This piece closes the front of a proximity sensor, and a 640 kHz magnetic field must pass through it to reach steel a few millimetres away, so every tenth of thickness costs range. It fits a steel tube whose flat end lies 0.3 mm behind the sensing face and reaches 10.9 mm across, with a bore of 9.7 at the mouth and 9.6 down to 2.6 mm behind the face; inside it, a round sensing head of 8.6 mm starts 0.5 mm behind the face and is glued in. Nuts with a 10.9 mm hole pass over it, and it meets coolant, oil and -25 to +80 °C; 200,000 a year.

The field rules out metal, and coolant with heat points to PEEK, injection moulded.

The floor is 0.4 mm thick, which leaves 0.1 mm for glue in front of the head. The glue and the head back it up, so it needn't carry pressure alone. A flange 10.7 mm across and 0.3 mm thick stops on the tube's end and still lets the nuts pass.

The skirt is 9.68 mm outside: it slips into the 9.7 mm mouth, then presses into the 9.6 mm seat by 0.08 mm. Its tip is chamfered to find the bore. Inside, it measures 8.75 mm at the floor and opens by 0.75° of draft, so the head has 0.075 mm all round for glue and the core of the mould draws straight out. The wall stays near 0.45 mm. The gate sits on the skirt's end, hidden in the tube.

The part in CadQuery (millimetres):

```python
"""Sensing cap."""

from math import radians, tan
import cadquery as cq

DRAFT_ANGLE = 0.75
DRAFT = tan(radians(DRAFT_ANGLE))
PRESS = 0.08  # plastic pieces over their seats, on the diameter
NOSE_Z = 0.3
CAP_SEAT_D = 9.6
CAP_SEAT_Z = 2.6
FACE_D, FACE_EDGE_R = 10.7, 0.1
CAP_FLOOR, CAP_BORE, CAP_CHAMFER = 0.4, 8.75, 0.1


def section(*corners):
    """A half section to revolve about Z, from (diameter, z) corners."""
    return cq.Workplane("XZ").polyline([(d / 2, z) for d, z in corners]).close()


skirt = CAP_SEAT_D + PRESS
cap = section(
    (0, 0), (FACE_D, 0), (FACE_D, NOSE_Z), (skirt, NOSE_Z), (skirt, CAP_SEAT_Z - 2 * CAP_CHAMFER), (skirt - 2 * CAP_CHAMFER, CAP_SEAT_Z),
    (CAP_BORE + 2 * DRAFT * (CAP_SEAT_Z - CAP_FLOOR), CAP_SEAT_Z), (CAP_BORE, CAP_FLOOR), (0, CAP_FLOOR),
).revolve(360, (0, 0, 0), (0, 1, 0))
# rim of the face and corner of the floor
cap = cap.edges("%CIRCLE").edges(">>Z[0] or >>Z[2]").fillet(FACE_EDGE_R)

result = cap
```
